All the switchgear of a small machine cabinet goes on one plate. Datum is the middle of four M6 standoffs, 400 mm apart across and 540 mm up. The plate goes in straight through the door frame, which is open from 252 mm left to 224 mm right and 300 mm up and down.

It carries, as (right, up) from the datum:
- inverter, 3.6 kg: (−127, 80), holes 130 × 218
- five rails, holes 176 apart: (103, 211), (103, 55), (103, −102), (103, −235), (−119, −235)
- five short ducts, holes 120 apart: (94, 290), (94, 132), (94, −22), (94, −182), (−111, −182)
- upright duct: (−8.5, 54), holes 331 apart

All of these take M4 screws, and gear and ducts add about 4 kg. The rails' earth terminals must be bonded through the plate. Fitters work from the front only. Forty a year.

Two demands settle the material. The rails must be earthed through the plate, so it can't be painted, and bare steel would rust. Galvanised sheet conducts and needs no finish.

Fitters can't reach behind the plate, so all 26 fixing points are tapped M4 rather than drilled for nuts. In 4 mm sheet that gives 4/0.7 = 5.7 turns of thread, ample for less than 8 kg of equipment. Laser cutting places the holes, and tapping follows.

The plate is 430 mm wide, which reaches 15 mm past the standoffs' axes at each side. It runs from 285 mm below the datum to 298 mm above, because the top duct sits at 290. That passes the door frame with 2 mm at the top. The corners are rounded to 5 mm.

Four 6.6 mm holes take the M6 screws into the standoffs. There are no bends: the plate stays flat, and the rails stiffen it.

CAD program (CadQuery, mm):

```python
"""Mounting plate."""

import cadquery as cq

CLEAR = {4: 4.5, 5: 5.5, 6: 6.6, 8: 9, 10: 11, 12: 13.5, 16: 17.5}  # clearance holes, ISO 273
SILL_Z = 80
STEP_Z = 720
CAB_Z = (SILL_Z + STEP_Z) / 2
PLATE_T = 4
PLATE_Y = 472
PLATE_W = 430
PLATE_Z = (115, 698)
PLATE_HOLES = (400, 540)
INVERTER_HOLES = (130, 218)
INVERTER_AT = (345, 480)
DIN_HOLES = 176
DIN_AT = [(575, 455), (575, 298), (575, 611), (353, 165), (575, 165)]
DUCT_W = 25
DUCT_L = 180
TRUNK_Y = 463.5
DUCT_Z = (218, 378, 532, 690)
TRUNK_L = DUCT_Z[-1] - DUCT_Z[0] + DUCT_W
TRUNK_Z = (DUCT_Z[0] + DUCT_Z[-1]) / 2


def corners(width, height, centre=(0, 0)):
    return [(centre[0] + i * width / 2, centre[1] + j * height / 2) for i in (-1, 1) for j in (-1, 1)]


DUCT_AT = [(TRUNK_Y + s * (DUCT_W + DUCT_L) / 2, z) for s, levels in ((1, DUCT_Z), (-1, DUCT_Z[:1])) for z in levels]

# Tapped holes are drawn at the thread's size.
tapped = [(y + s * DIN_HOLES / 2, z) for y, z in DIN_AT for s in (-1, 1)] + corners(*INVERTER_HOLES, INVERTER_AT)
tapped += [(y + s * DUCT_L / 3, z) for y, z in DUCT_AT for s in (-1, 1)] + [(TRUNK_Y, TRUNK_Z + s * TRUNK_L / 3) for s in (-1, 1)]

plate = (
    cq.Workplane("XY", origin=(0, sum(PLATE_Z) / 2 - CAB_Z, 0))
    .rect(PLATE_W, PLATE_Z[1] - PLATE_Z[0])
    .extrude(PLATE_T)
    .edges("|Z")
    .fillet(5)
    .faces(">Z")
    .workplane(origin=(0, 0, 0))
    .pushPoints(corners(*PLATE_HOLES))
    .hole(CLEAR[6])
    .faces(">Z")
    .workplane(origin=(0, 0, 0))
    .pushPoints([(y - PLATE_Y, z - CAB_Z) for y, z in tapped])
    .hole(4)
)

result = plate
```
